- Joins a rotor's motor housing to the end of a drone's arm, and cools the motor controller.
- Datum: the arm's axis under the rotor. The arm is a 40 mm tube that rises outward by 4.5 degrees and ends 47 mm outboard. It has 3.4 mm cross holes 4 mm outboard and 6 mm up, and a 16 mm lead port on top, 12 mm inboard.
- The controller, 74 x 34 mm, must lie level, 27 mm above the datum, on M3 screws at ±33 and ±11 mm. Three leads go from it down into the port.
- The housing straddles the part with 45.2 mm between its cheeks. M3 screws enter from each side, 50 mm inboard and 34 mm outboard, 22 mm up, in level axes.
- Room along the arm: 96 mm inboard to 50 mm outboard.
- Carries 171 N of thrust and 8 N m. The rotor's sideways lean must be adjustable by half a degree.
- Rain, rotor wash. 400 a year.

Clamp and heat sink in one piece call for a metal that conducts well and mills easily: 6061-T6, bored and milled from a block. The 40 mm bore is 114 mm long. A slit underneath is closed by three M3 screws in round lugs, so the grip is spread along the thin tube.

The top is cut 4.5 degrees off the bore, which brings the controller level. Under its middle only a 3 mm bridge is left, with an opening right across, so that air reaches the underside. The controller's four threads lie in the solid ends beyond that opening. A 14 mm hole through the bridge leads down to the tube's port; a second one, 46 mm inboard, goes through the solid end and meets only the closed wall of the tube: no lead needs it, and it can be left out.

The body is 45 mm wide, to slide between the housing's cheeks, with tapped holes in its flanks. Two M3 threads face the tube's cross holes. Their screws keep the pod on the arm, and the play in the 3.4 mm holes lets the lean be set before clamping.

The model, in FreeCAD:

```python
"""Pod."""

import math
import FreeCAD as App
import Part
from FreeCAD import Vector

PITCH = {2.5: 0.45, 3: 0.5, 4: 0.7, 5: 0.8, 6: 1}
CLEAR = {2.5: 2.9, 3: 3.4, 4: 4.5, 5: 5.5}
SLIT = 1.2
SLIT_SAW = 32
RISE = 4.5
ARM_D = 40
SLEEVE_D = 45
ESC_SCREWS = (33, 11)
POD_BRIDGE = 3
POD_PORTS = (-46, -11)
POD_ENDS, POD_TOP, POD_LUGS, POD_LUG_Z, POD_SCREWS, POD_SCREW_Z, POD_PIN = (-66, 48), 27, (-34, 2, 38), -25, (-50, 34), 22, (4, 6)
Y = Vector(0, 1, 0)


def sin(angle):
    return math.sin(math.radians(angle))


def cos(angle):
    return math.cos(math.radians(angle))


def polar(r, angle):
    return r * cos(angle), r * sin(angle)


def corners(x, y):
    return sorted({(i * x, j * y) for i in (-1, 1) for j in (-1, 1)})


def outline(points):
    """A polygon (x, z) in the plane y = 0; a third number rounds that corner."""
    ends, arcs = [], []
    for before, point, after in zip(points[-1:] + points, points, points[1:] + points[:1]):
        corner, radius = Vector(point[0], 0, point[1]), point[2] if len(point) > 2 else 0
        a = (Vector(before[0], 0, before[1]) - corner).normalize()
        b = (Vector(after[0], 0, after[1]) - corner).normalize()
        half = a.getAngle(b) / 2
        start = corner + a * (radius / math.tan(half))
        end = corner + b * (radius / math.tan(half))
        ends.append((start, end))
        if radius:
            middle = corner + (a + b).normalize() * (radius / math.sin(half) - radius)
            arcs.append(Part.Arc(start, middle, end).toShape())
        else:
            arcs.append(None)
    edges = []
    for arc, p, q in zip(arcs, ends, ends[1:] + ends[:1]):
        if arc:
            edges.append(arc)
        if (p[1] - q[0]).Length > 1e-6:
            edges.append(Part.LineSegment(p[1], q[0]).toShape())
    return Part.Face(Part.Wire(edges))


def tangent(r, point):
    """Where the line from a point on the right of the upright axis touches a circle of radius r on that side."""
    angle = math.degrees(math.atan2(point[1], point[0])) - math.copysign(math.degrees(math.acos(r / math.hypot(*point))), point[1])
    return polar(r, angle)


def teardrop(r, width, out, top):
    """A sleeve's section in XY, drawn out toward -y to a rib of that width, and square up to top."""
    x, y = tangent(r, (width / 2, out))
    mx, my = polar(r, math.degrees(math.atan2(y, x)) / 2)
    right, left = Vector(r, 0, 0), Vector(-r, 0, 0)
    touch_right, touch_left = Vector(x, -y, 0), Vector(-x, -y, 0)
    square = Part.makePolygon([right, Vector(r, top, 0), Vector(-r, top, 0), left])
    rib = Part.makePolygon([touch_left, Vector(-width / 2, -out, 0), Vector(width / 2, -out, 0), touch_right])
    arc_left = Part.Arc(left, Vector(-mx, -my, 0), touch_left).toShape()
    arc_right = Part.Arc(touch_right, Vector(mx, -my, 0), right).toShape()
    return Part.Face(Part.Wire(square.Edges + [arc_left] + rib.Edges + [arc_right]))


def lug_row(spots, base, centre, radius, ends, far):
    """What is cut from a rib to leave round lugs: the corners of that cut, along the rib and out from the axis."""
    points = [(ends[0], far), (ends[0], base)]
    for s in spots:
        points += [(s - radius, base, 2.5), (s - radius, centre + radius, radius - 0.01), (s + radius, centre + radius, radius - 0.01), (s + radius, base, 2.5)]
    return points + [(ends[1], base), (ends[1], far)]


def holes(piece, spots, along, d, depth):
    for spot in spots:
        piece = piece.cut(Part.makeCylinder(d / 2, depth, spot, along))
    return piece


def tapped(piece, spots, along, d, depth):
    """Blind threads, with the core hole three pitches deeper."""
    piece = holes(piece, spots, along, d, depth)
    return holes(piece, spots, along, round(d - PITCH[d], 1), depth + 3 * PITCH[d])


def pinch_holes(piece, spots, seat, d=3, head=6.2):
    """Across a slit at y = 0: spot face at y = seat, clearance hole and thread."""
    out = Y * math.copysign(1, seat)
    piece = holes(piece, [Vector(x, seat, z) for x, z in spots], out, head, 20)
    piece = holes(piece, [Vector(x, 0, z) for x, z in spots], out, CLEAR[d], abs(seat))
    return holes(piece, [Vector(x, 0, z) for x, z in spots], out * -1, d, 20)


SR = SLEEVE_D / 2
LEVEL = App.Placement(Vector(0, 0, 0), App.Rotation(Y, RISE))  # the level plane through the datum, seen from the rising tube
DOWN = LEVEL.Rotation.multVec(Vector(0, 0, -1))
POD_SLIT = ((POD_ENDS[0] - 8, -ARM_D / 2 - 15), (POD_ENDS[1] + 8, -ARM_D / 2 - 15))
POD_TAPS = [LEVEL.multVec(Vector(x, 0, POD_SCREW_Z)) for x in POD_SCREWS]


def make_pod():
    """Clamps the tube; its top is level again, and is the motor controller's heat sink, with air passing under it."""
    length = POD_ENDS[1] - POD_ENDS[0]
    piece = teardrop(SR, 12, 4.5 - POD_LUG_Z, 34).extrude(Vector(0, 0, length))
    piece = piece.cut(Part.makeCylinder(ARM_D / 2, length))
    # section x along y, section y along z
    stand = App.Placement(Vector(POD_ENDS[0], 0, 0), App.Rotation(Vector(1, 1, 1), 120))
    piece = piece.transformed(stand.toMatrix())

    above = Part.makeBox(200, 100, 40, Vector(-100, -50, POD_TOP))
    piece = piece.cut(above.transformed(LEVEL.toMatrix()))

    under = [LEVEL.multVec(Vector(x, 0, POD_TOP - POD_BRIDGE)) for x in (-30, 28)]
    profiles = [
        outline([(p[0], -p[1], *[3.3 if r == 2.5 else r - 0.9 for r in p[2:]]) for p in lug_row(POD_LUGS, SR, -POD_LUG_Z, 4.5, (-80, 60), 40)]),
        outline([(under[0].x, under[0].z, 3.3), (under[0].x, 9, 3.3), (under[1].x, 9, 3.3), (under[1].x, under[1].z, 3.3)]),
        outline([(-80, 40), (-80, 13), (-56, 13, 7), (-56, 40)]),
    ]
    for profile in profiles:
        piece = piece.cut(profile.translated(Y * -30).extrude(Y * 60))

    piece = pinch_holes(piece, [(x, POD_LUG_Z) for x in POD_LUGS], seat=6)
    piece = holes(piece, [LEVEL.multVec(Vector(x, y, POD_TOP)) for x, y in corners(*ESC_SCREWS)], DOWN, 3, 18)
    piece = holes(piece, [LEVEL.multVec(Vector(x, 0, POD_TOP)) for x in POD_PORTS], DOWN, 14, 18)
    for side in (-1, 1):
        piece = tapped(piece, [spot + Y * (side * SR) for spot in POD_TAPS], Y * -side, 3, 7)
    piece = holes(piece, [Vector(POD_PIN[0], -30, POD_PIN[1])], Y, 3, 60)  # two screws keep it on the tube, and leave half a degree each way to set its cant

    # the slit that the saw leaves in the plane y = 0, running out past both ends
    start, end = POD_SLIT
    slit = Part.makeBox(end[0] - start[0], SLIT, SLIT_SAW, Vector(start[0], -SLIT / 2, start[1] - SLIT_SAW / 2))
    return piece.cut(slit)


result = make_pod()
Part.show(result)
```
